Dry housing for a pool cleaner's electrics, IPX8 at 2 m (20 kPa), leak-tested at 30 kPa. 60,000 a year.

Datum: machine centre at floor level.
- Lid: flat face at z = 76 with a 2 mm spigot, 86.7 x 106.7 mm; a 2.5 mm silicone cord between. Ten ST2.9 screws rise into it at (±52.5, 0), (±52.5, ±36), (±22, ±62.5).
- Surrounding opening: 94 x 114 mm, corners 13.5, from z = 9 to 72. A filter collar outside it must be held down at z = 72.
- Circuit board: underside z = 22, screws at (-22.5, ±42.5) and (12.5, ±42.5).
- Battery, 19.5 x 68 x 56 mm, at (31, 12), and steel bar, 10 x 50 x 56 mm, at (-36, 0): undersides z = 25.8. Neither may shift. Above them, 4 mm foam pads under a plate at z = 84.5 press on their tops.
- Through the floor: a socket neck, 12 mm with flats 11 mm apart, at (31, -39); 3 mm pins at (-35, ±38), potted.

Water pressure and the tight opening set the shell. It is 93 x 113 mm at the joint and tapers 1° to the floor, so it slides in and also leaves the mould. With 3 mm walls, the floor taken as a clamped plate 85 mm wide sees about 0.39 x 0.02 x 85² / 3² = 6 MPa at 2 m. PC-ABS carries that easily, takes knocks and moulds flat enough for a seal.

A 4 mm flange reaches 9.8 mm out. It carries the ten screw holes outside the seal, so no screw can leak, and its underside at z = 72 holds the filter's collar. The groove is 3.2 mm wide and 2 mm deep, which squeezes the cord 20%.

Floor ribs carry the battery and the bar, with tall guides at their corners. The guides' draft opens the play from 0.36 mm a side at the undersides to 0.78 mm at the guides' tops; the foam pads, squeezed 1.3 mm, press both down on their ribs. Four bosses lift the board to z = 22. The socket's hole has flats against turning. Bosses round the pins give 8 mm of length for the potting.

The model, in CadQuery:

```python
"""Core box."""

import math
import cadquery as cq

DRAFT = 1
RIB_DRAFT = 0.6
PILOT_D = 2.2
CLEAR_D = 3.2
CORE_HALF = (46.5, 56.5)
CORE_R = 13
CORE_WALL = 3
CORE_Z = 13
JOINT_Z = 76
FLANGE_T = 4
FLANGE_W = 9.8
CORD_OUT = 0.4
GROOVE = (3.2, 2)
LID_SCREWS = [(52.5, 0), (-52.5, 0), *[(x * 52.5, y * 36) for x in (1, -1) for y in (1, -1)], *[(x * 22, y * 62.5) for x in (1, -1) for y in (1, -1)]]
STOW_Z, STOW_TOP = 25.8, 66  # the pack and the ballast stand on ribs, between corner guides
PACK, PACK_AT = (19.5, 68, 56), (31, 12)  # three 18650 cells side by side
BALLAST, BALLAST_AT = (10, 50, 56), (-36, 0)  # without it the air in the core would all but float the cleaner
BOARD_AT = (-5, 0)
BOARD_Z = 22
BOARD_HOLE = (17.5, 42.5)
JACK_AT = (31, -39)
JACK_NECK_D = 12
PROBE_AT = (-35, 38)
PROBE_D = 3


def tan(degrees):
    return math.tan(math.radians(degrees))


def corners(x, y):
    return [(x, y), (-x, y), (-x, -y), (x, -y)]


def outline(half, grow=0, radius=0):
    """A rectangle of the given half sizes and corner radius, moved outward by grow."""
    sketch = cq.Sketch().rect(2 * (half[0] + grow), 2 * (half[1] + grow))
    return sketch.vertices().fillet(radius + grow) if radius else sketch


def prism(half, z_wide, z_narrow, draft=DRAFT, grow=0, radius=0, at=(0, 0)):
    """The outline at z_wide, drawn in by the draft toward z_narrow."""
    wide = outline(half, grow, radius)
    narrow = outline(half, grow - abs(z_narrow - z_wide) * tan(draft), radius)
    return (
        cq.Workplane("XY", origin=(at[0], at[1], z_wide))
        .placeSketch(wide, narrow.moved(cq.Location(cq.Vector(0, 0, z_narrow - z_wide))))
        .loft(ruled=True)
    )


def posts(places, d, z_tip, z_root, draft=RIB_DRAFT):
    """Bosses or core pins, d across at their tips."""
    length = abs(z_root - z_tip)
    pin = cq.Solid.makeCone(d / 2, d / 2 + length * tan(draft), length, cq.Vector(0, 0, z_tip), cq.Vector(0, 0, z_root - z_tip))
    return cq.Workplane("XY").pushPoints(places).eachpoint(lambda place: pin.moved(place), True)


def holes(places, d, z0, z1):
    return cq.Workplane("XY", origin=(0, 0, z0)).pushPoints(places).circle(d / 2).extrude(z1 - z0)


def core_prism(z_wide, z_narrow, grow=0):
    return prism(CORE_HALF, z_wide, z_narrow, DRAFT, grow, CORE_R)


def stow_ribs(size, at):
    """Floor ribs, a low wall with a tall guide at each corner, and two ribs on the box's side, round the pack or the ballast."""
    (w, length, _), (x, y) = size, at
    way, floor, play, t = math.copysign(1, x), CORE_Z + CORE_WALL - 0.5, 0.25, 2.4
    inner, outer = x - way * (w / 2 + play), way * (CORE_HALF[0] - 2)

    def span(start, half, z_wide, z_narrow, mid=y, end=outer, grow=0):
        return prism((abs(end - start) / 2, half), z_wide, z_narrow, RIB_DRAFT, grow, at=((start + end) / 2, mid))

    guides = (
        span(inner - way * t, length / 2 + play + t, floor, STOW_TOP)
        .cut(span(inner, length / 2 + play, STOW_TOP + 1, floor - 1, end=outer + way * 3, grow=(STOW_TOP + 1 - floor) * tan(RIB_DRAFT)))
        .cut(prism((w, length / 2 - 5), STOW_TOP + 1, STOW_Z + 10, DRAFT, at=(inner, y)))
    )
    ribs = [span(inner - way, 0.9, floor, STOW_Z, mid=y + k * length / 4) for k in (1, -1)]
    side_ribs = [span(x + way * (w / 2 + play), 1.1, floor, STOW_TOP - 10, mid=y + k * length / 8) for k in (1, -1)]
    return [guides, *ribs, *side_ribs]


def board_holes():
    return [(BOARD_AT[0] + x, BOARD_AT[1] + y) for x, y in corners(*BOARD_HOLE)]


def probe_places():
    return [PROBE_AT, (PROBE_AT[0], -PROBE_AT[1])]


def make_core_box():
    floor = CORE_Z + CORE_WALL

    room = core_prism(JOINT_Z + 1, floor, -CORE_WALL)
    for rib in stow_ribs(PACK, PACK_AT) + stow_ribs(BALLAST, BALLAST_AT):
        room = room.cut(rib)
    room = room.cut(posts(board_holes(), 6, BOARD_Z, floor - 0.5))
    room = room.cut(posts(probe_places(), PROBE_D + 4, floor + 5, floor - 0.5))

    groove = (
        cq.Workplane("XY", origin=(0, 0, JOINT_Z - GROOVE[1]))
        .placeSketch(outline(CORE_HALF, CORD_OUT + GROOVE[0] / 2, CORE_R))
        .extrude(GROOVE[1] + 1)
        .cut(
            cq.Workplane("XY", origin=(0, 0, JOINT_Z - 3))
            .placeSketch(outline(CORE_HALF, CORD_OUT - GROOVE[0] / 2, CORE_R))
            .extrude(4)
        )
    )

    # the jack's neck has two flats
    jack = (
        cq.Workplane("XY", origin=(JACK_AT[0], JACK_AT[1], CORE_Z - 1))
        .placeSketch(cq.Sketch().circle((JACK_NECK_D + 0.2) / 2).rect(2 * JACK_NECK_D, 2 * 5.6, mode="i"))
        .extrude(CORE_WALL + 2)
    )

    return (
        core_prism(JOINT_Z, CORE_Z)
        .faces("<Z")
        .edges()
        .fillet(2.5)
        .union(core_prism(JOINT_Z, JOINT_Z - FLANGE_T, FLANGE_W))
        .cut(room)
        .cut(groove)
        .cut(posts(LID_SCREWS, CLEAR_D, JOINT_Z + 1, JOINT_Z - FLANGE_T - 1, 0.5))
        .cut(posts(board_holes(), PILOT_D, floor - 1, BOARD_Z + 1))
        .cut(holes(probe_places(), PROBE_D + 0.2, CORE_Z - 1, floor + 6))
        .cut(jack)
    )


result = make_core_box()
```
